- Takes torque from a sprung clutch wheel and turns the cam gear that moves a toy robot's legs.
- Measured forward from the clutch face, where the shaft has a 3 mm shoulder. Ahead of it the shaft is 2 mm steel, and this part must turn with it.
- Clutch wheel: six radial grooves, 0.7 deep, from radius 2.6 to 5.4, with 45° flanks and 0.8 wide at the floor.
- Cam gear: 48 teeth, module 0.5, 20°, profile shift −0.35, centre distance 16. It lies from 1.8 to 5.8, and is 24.7 across.
- A fixed boss, 4 across, faces the part at 6.1.
- The clutch pushes forward with 7.6 N and slips at about 45 mN m.
- Greased, 28 rpm, 200,000 a year.

Clutch half and pinion share one shaft and one torque, so I mould them as one acetal piece.

The centre distance gives 16 teeth: 0.5 × (16 + 48) / 2 = 16. They are shifted by +0.35, which thickens their roots. They run from 1.4 to 5.3 and overlap the cam gear by 3.5. At 45 mN m they carry 45 / 4 = 11 N, or about 18 MPa.

The ridges stand on a disc 11.4 across. It overlaps the rim of the cam gear, so it may be only 1.4 thick, which leaves 0.4 between them.

The bore is 1.96, pressed on a knurl of the 2 mm shaft until it meets the shoulder. No depth has to be set.

A hub 4 across and 0.6 long ends the part at 5.9. It alone runs on the boss, with 0.2 of play, and the gate lies beside it on the sunk face.

The part in CadQuery (millimetres):

```python
"""Cam pinion."""

import math
import cadquery as cq

PIN_DRAFT = 0.6
LEAD_IN = 0.3
MODULE, PRESSURE_ANGLE, BACKLASH, SHIFT = 0.5, 20, 0.1, 0.35
CAM_PINION_TEETH = 16
GEAR_W, HUB_D, END_PLAY = 2.5, 4, 0.2
WELL_DEPTH = 0.6
PRESS_D = 1.96
DOGS, DOG_R, DOG_H, DOG_TOP = 6, (2.8, 5.2), 0.7, 0.8  # face ratchet with 45 degree flanks
CAM_CLUTCH_Y = -10
SLIDER_Y = -18.6
EAR_T = 1.4


def toward(length, degrees):
    return length * math.cos(math.radians(degrees)), length * math.sin(math.radians(degrees))


def lean(length, draft):
    return abs(length) * math.tan(math.radians(draft))


def lathe(profile):
    """A profile of (r, z), revolved about the z axis."""
    return cq.Workplane("XZ").polyline(profile).close().revolve(360, (0, 0), (0, 1))


def bore(d, z0, z1):
    """A bore along z with a lead-in at both ends."""
    r = d / 2
    return lathe([(0, z0), (r + LEAD_IN / 2, z0), (r, z0 + LEAD_IN), (r, z1 - LEAD_IN), (r + LEAD_IN / 2, z1), (0, z1)])


def flank(teeth, shift, module):
    """Radius and half angle of an involute tooth at its root, its base, midway and its tip."""
    pressure, pitch = math.radians(PRESSURE_ANGLE), module * teeth / 2
    base, root, tip = pitch * math.cos(pressure), pitch + module * (shift - 1.25), pitch + module * (shift + 0.9)
    involute = lambda angle: math.tan(angle) - angle
    thickness = module * (math.pi / 2 + 2 * shift * math.tan(pressure)) - BACKLASH / 2
    half = lambda r: math.degrees(thickness / (2 * pitch) + involute(pressure) - involute(math.acos(min(base / r, 1))))
    return [(r, half(r)) for r in (root, base, (base + tip) / 2, tip)]


def spur(teeth, z0, z1, shift):
    """A wheel drawn from the points of one flank."""
    side_points = flank(teeth, shift, MODULE)
    wheel = cq.Workplane("XY", origin=(0, 0, z0))
    for k in range(teeth):
        rising, falling = ([toward(r, 360 * k / teeth + way * half) for r, half in side_points] for way in (-1, 1))
        wheel = wheel.lineTo(*rising[0]) if k else wheel.moveTo(*rising[0])
        wheel = (
            wheel.lineTo(*rising[1])
            .threePointArc(rising[2], rising[3])
            .lineTo(*falling[3])
            .threePointArc(falling[2], falling[1])
            .lineTo(*falling[0])
        )
    return wheel.close().extrude(z1 - z0)


def hub(z0, z1, d=HUB_D):
    """A sleeve from z0, d across at z1."""
    return lathe([(0, z0), (d / 2 + lean(z1 - z0, PIN_DRAFT), z0), (d / 2, z1), (0, z1)])


CAM_PINION_L = CAM_CLUTCH_Y - GEAR_W - SLIDER_Y - END_PLAY

gear = (
    hub(0, EAR_T, 2 * DOG_R[1] + 1)
    .union(spur(CAM_PINION_TEETH, EAR_T, CAM_PINION_L - WELL_DEPTH, SHIFT))
    .union(hub(CAM_PINION_L - WELL_DEPTH, CAM_PINION_L))  # it runs on this, and the gate lies beside it
)

# Ratchet ridges on the face at z = 0
dog = (
    cq.Workplane("YZ", origin=(DOG_R[0], 0, 0))
    .polyline([
        (-DOG_TOP / 2 - DOG_H, 0),
        (DOG_TOP / 2 + DOG_H, 0),
        (DOG_TOP / 2, -DOG_H),
        (-DOG_TOP / 2, -DOG_H),
    ])
    .close()
    .extrude(DOG_R[1] - DOG_R[0])
)
for k in range(DOGS):
    gear = gear.union(dog.rotate((0, 0, 0), (0, 0, 1), 360 * k / DOGS))

result = gear.cut(bore(PRESS_D, 0, CAM_PINION_L))
```
